The rear end of a robot arm's forearm needs a removable cap, behind which a fitter reaches three cable connectors. The forearm is a rectangular tube, 60 mm wide and 40 mm high with 2 mm walls, its corners rounded to 3 mm outside and 1 mm inside. Its end is sawn at 14°, so the bottom edge lies 10 mm further back than the top. The datum is the point where the tube's axis meets that sawn face. Each side wall has a 4.5 mm hole at mid-height, 13 mm ahead of the datum. A cable comes up through the floor 19 mm ahead of it, on the centre line, in a grommet 14 mm across inside. The cap bears only knocks, outdoors. It keeps dirt off but need not seal, since the connectors are sealed themselves. Three are made a year.

The slanted end makes this a wedge: 2 mm thick at the bottom, 7 mm on the axis and 12 mm at the top. With a rim and two long ears on it, milling would take several set-ups, and a mould cannot pay back over three a year. Powder printing in PA12 makes it in one piece, and it is painted afterwards.

The rim is 2.5 mm thick and enters the tube with 0.25 mm all round, which allows for the print's tolerance. It reaches 10 mm past the datum, so the cap locates before its screws go in.

The ears run further, to 21 mm, because the screw holes lie at 13 mm. Each is 11 mm thick and 16 mm high, with a 3.3 mm pilot hole in which a 4.2 mm tapping screw cuts its own thread. They keep to the sides, 33.5 mm apart, so the cable rises freely between them.

The thick top edge is rounded to 11.5 mm. Square corners on the wedge would stand 1.2 mm proud of the tube's rounded ones and catch knocks, so all four are rounded to 3 mm, like the tube's.

The model, in CadQuery:

```python
"""Forearm cap. z runs forward along the tube's axis and y up; the origin is level with the screw holes, 13 mm ahead of the datum."""

import math

import cadquery as cq

ROOT_W = 60
ROOT_H = 40
ROOT_WALL = 2
ROOT_R = 3
ROOT_REAR = -13
ROOT_BEVEL = 14  # the tube's rear end leans, its foot furthest back; the cap fills the wedge
CAP_SCREW_X = 0
CAP_T, CAP_R, CAP_RIM, CAP_EAR = 7, 11.5, 10, (21, 11, 16)  # cap thickness on the axis and top radius; its rim's length; its ears' length, thickness, height
CAP_REAR = ROOT_REAR - CAP_T


def rounded_block(w, h, r, length):
    """A block with rounded corners, running forward from the cap's rear."""
    return (
        cq.Workplane("XY", origin=(0, 0, CAP_REAR))
        .rect(w, h)
        .extrude(length)
        .edges("|Z")
        .fillet(r)
    )


inner_w, inner_h = ROOT_W - 2 * ROOT_WALL - 0.5, ROOT_H - 2 * ROOT_WALL - 0.5
lean = ROOT_H / 2 * math.tan(math.radians(ROOT_BEVEL))

# where tube and cap meet, the wedge's front leans with the tube's end
wedge = (
    cq.Workplane("YZ")
    .polyline([
        (-ROOT_H / 2, CAP_REAR),
        (ROOT_H / 2, CAP_REAR),
        (ROOT_H / 2, ROOT_REAR + lean),
        (-ROOT_H / 2, ROOT_REAR - lean),
    ])
    .close()
    .extrude(ROOT_W / 2, both=True)
)
rim = rounded_block(inner_w, inner_h, 2, CAP_T + CAP_RIM).cut(
    rounded_block(inner_w - 5, inner_h - 5, 1, CAP_T + CAP_RIM)
)
ears = (
    cq.Workplane("XY", origin=(0, 0, CAP_REAR))
    .pushPoints([(s * (inner_w - CAP_EAR[1]) / 2, 0) for s in (1, -1)])
    .box(CAP_EAR[1], CAP_EAR[2], CAP_T + CAP_EAR[0], centered=(True, True, False))
)
cap = wedge.union(rim).union(ears)
cap = cap.faces("<Z").edges(">Y").fillet(CAP_R)

# corners like the tube's, cut last, as the top edge's fillet would run on round them
cap = cap.intersect(rounded_block(ROOT_W, ROOT_H, ROOT_R, ROOT_W))

screw_holes = (
    cq.Workplane("YZ", origin=(0, 0, CAP_SCREW_X))
    .circle(3.3 / 2)
    .extrude(ROOT_W / 2, both=True)
)
result = cap.cut(screw_holes)
```
